- Upper part of a clamp round a stub of a drone's hull. It carries the mast of a satellite receiver with a compass, which must keep its heading.
- Datum: the stub's axis at the clamp's middle; x outward, z up.
- Stub: oval, 81.3 mm wide and 59.5 high at the datum. It tapers from 88.1 x 60.7 at x = -20 to 74.6 x 58.4 at x = 20 mm.
- Lower part: meets it near z = 0. Four 2.9 mm tapping screws from above, at x = -14, y = ±50.0 and x = 14, y = ±45.3 mm.
- Mast: upright tube, 25 mm outside, 23 inside, lower end at z = 50 mm, with a notch 4 mm wide on the inboard side.
- A 2.5 mm lead rises from the stub's top on the z axis, through a grommet 18 mm across.
- The receiver's housing is centred at z = 138 mm. Rotors shake it at 34 to 62 Hz.
- Sun and rain; 300 a year.

The seat is a tapering oval, which is slow to machine but costs nothing extra once it is in a mould. ASA stands sun and rain, is not magnetic near the compass, and takes paint.

A 2 mm shell, 40 mm long, follows the stub. Its 3 mm ears stop 0.2 mm above the middle plane, so the screws squeeze the stub before the ears meet. A raised bead, grooved inside, runs round the middle.

A drafted post rises to a square shoulder at 50 mm, on which the mast stands. A 12 mm spigot stands in the tube, with 0.05 mm for adhesive at its foot and, through draft, 0.3 mm at its tip. Two gussets brace the post sideways. Where post, gussets and ears meet the shell, the radius is at least 1.25 mm.

A key 3.9 mm wide stands on the shoulder in the mast's notch. Its 0.05 mm of play to each side, at a radius of about 12 mm, lets the heading turn by a quarter of a degree. The bore, 18.6 mm at its narrowest, clears grommet and lead.

The part in FreeCAD (millimetres):

```python
"""Mast clamp."""

import math

import FreeCAD as App
import Part
from FreeCAD import Vector

BOND = 0.05
STUB_D = 55
STUB_ROUND = 410
STUB_FLARE = 0.35
STUB_RISE = 0.06
STUB_EASE = 25
CLAMP_X = 313
HUB_SCREW = 3.2
TUBE_WALL = 1
CLAMP_W, CLAMP_WALL, CLAMP_GAP, CLAMP_DRAFT = 40, 2, 0.2, 1  # the ears meet when the stub has been squeezed by twice the gap
BEAD = [(-10, 1.5), (-6, 5.2), (0, 6.5), (6, 5.2), (10, 1.5)]
CHANNEL = [(-7.5, -1), (-4.5, 2.8), (0, 4), (4.5, 2.8), (7.5, -1)]
EAR_T, EAR_OUT, EAR_SCREW_X, EAR_SCREW_OUT = 3, 12, 14, 7
CLAMP_ROOT, BEAD_ROOT = 1.25, 1.5  # radii of the inside corners
MAST_D, MAST_Z, MAST_SPIGOT, GUSSET_X = 25, (50, 112), 12, 4
MAST_KEY = (3.9, 2.5)


def sin(a):
    return math.sin(math.radians(a))


def stub_size(x):
    """Half width and half height of a stub, which spreads toward the hull."""
    spread = math.hypot(STUB_ROUND - x, STUB_EASE) - STUB_EASE
    return (STUB_D + STUB_FLARE * spread) / 2, (STUB_D + STUB_RISE * spread) / 2


EAR_SCREWS = [(x, side * (stub_size(CLAMP_X + x)[0] + EAR_SCREW_OUT)) for x in (-EAR_SCREW_X, EAR_SCREW_X) for side in (-1, 1)]


def oval(x, half_w, half_h):
    ellipse = Part.Ellipse(Vector(x, half_w, 0), Vector(x, 0, half_h), Vector(x, 0, 0))
    return Part.Wire([ellipse.toShape()])


def round_stub(rows):
    """A loft through sections that stand off a stub by the given amounts."""
    sections = [oval(x, *(s + off for s in stub_size(CLAMP_X + x))) for x, off in rows]
    return Part.makeLoft(sections, True, False, False, 8)


def clamp_seat():
    """The stub under a clamp, and a little beyond it."""
    half = CLAMP_W / 2 + 4
    return round_stub([(x, 0) for x in (-half, 0, half)])


def clamp_room():
    """What a clamp half is shaped round: the stub, the cable channel, the screws and its boss's bore."""
    room = clamp_seat().fuse(round_stub(CHANNEL))
    depth = CLAMP_GAP + EAR_T
    screws = [Part.makeCylinder(HUB_SCREW / 2, 2 * depth, Vector(x, y, -depth)) for x, y in EAR_SCREWS]
    bore = MAST_D / 2 - TUBE_WALL - 2
    bore = Part.makeCone(bore + 0.6, bore - 0.2, MAST_Z[0] + MAST_SPIGOT - 20, Vector(0, 0, 20))
    return room.fuse(screws + [bore])


def mast_key(z):
    """It stands on the shoulder that an end of the mast sits on, and points up."""
    return Part.makeBox(2, MAST_KEY[0], MAST_KEY[1], Vector(1.2 - MAST_D / 2 - 1, -MAST_KEY[0] / 2, z))


def inside_corners(part):
    """The edges along which two faces meet in a hollow corner."""
    sides = {}
    for face in part.Faces:
        for edge in face.Edges:
            middle = (edge.FirstParameter + edge.LastParameter) / 2
            normal = face.normalAt(*face.Surface.parameter(edge.valueAt(middle)))
            along = edge.tangentAt(middle)
            if edge.Orientation == "Reversed":
                along = along * -1
            sides.setdefault(edge.hashCode(), []).append((edge, normal, along))
    return [pair[0][0] for pair in sides.values() if pair[0][1].cross(pair[-1][1]).dot(pair[0][2]) < -sin(15)]


def clamp_body():
    half = CLAMP_W / 2
    ears = [(x, s * (stub_size(CLAMP_X + x)[0] + EAR_OUT)) for x, s in ((-half, -1), (half, -1), (half, 1), (-half, 1))]

    clamp = round_stub([(x, CLAMP_WALL) for x in (-half - 1, 0, half + 1)])
    clamp = clamp.fuse(round_stub(BEAD)).removeSplitter()
    clamp = clamp.makeFillet(BEAD_ROOT, inside_corners(clamp))

    outline = [Vector(x * 1.02, y, CLAMP_GAP) for x, y in ears]
    flange = Part.Face(Part.makePolygon(outline + outline[:1])).extrude(Vector(0, 0, EAR_T))
    flange = flange.makeFillet(3, [e for e in flange.Edges if e.BoundBox.ZLength > EAR_T / 2])
    clamp = clamp.fuse(flange).removeSplitter()

    lean = 70 * math.tan(math.radians(CLAMP_DRAFT))
    outline = [Vector(x, -70, z) for x, z in ((-half, CLAMP_GAP), (half, CLAMP_GAP), (half - lean, 70), (lean - half, 70))]
    wedge = Part.Face(Part.makePolygon(outline + outline[:1])).extrude(Vector(0, 140, 0))
    clamp = clamp.common(wedge).removeSplitter()

    boss = Part.makeCone(MAST_D / 2 + 0.6, MAST_D / 2, MAST_Z[0] - 24, Vector(0, 0, 24))
    clamp = clamp.fuse(boss).removeSplitter()
    for x in (-GUSSET_X, GUSSET_X):
        sections = []
        for z, thick, span in ((28, 2.2, MAST_D + 18), (MAST_Z[0] - 2, 1.4, MAST_D - 3)):
            corners = ((-1, -1), (1, -1), (1, 1), (-1, 1), (-1, -1))
            sections.append(Part.makePolygon([Vector(x + i * thick / 2, j * span / 2, z) for i, j in corners]))
        clamp = clamp.fuse(Part.makeLoft(sections, True, True)).removeSplitter()
    clamp = clamp.makeFillet(CLAMP_ROOT, inside_corners(clamp))

    seat = MAST_D / 2 - TUBE_WALL - BOND
    spigot = Part.makeCone(seat, seat - 0.25, MAST_SPIGOT, Vector(0, 0, MAST_Z[0]))
    clamp = clamp.fuse(spigot).removeSplitter()
    return clamp.fuse(mast_key(MAST_Z[0])).removeSplitter()


body, room = clamp_body(), clamp_room()

result = body.cut(room).removeSplitter()
Part.show(result)
```
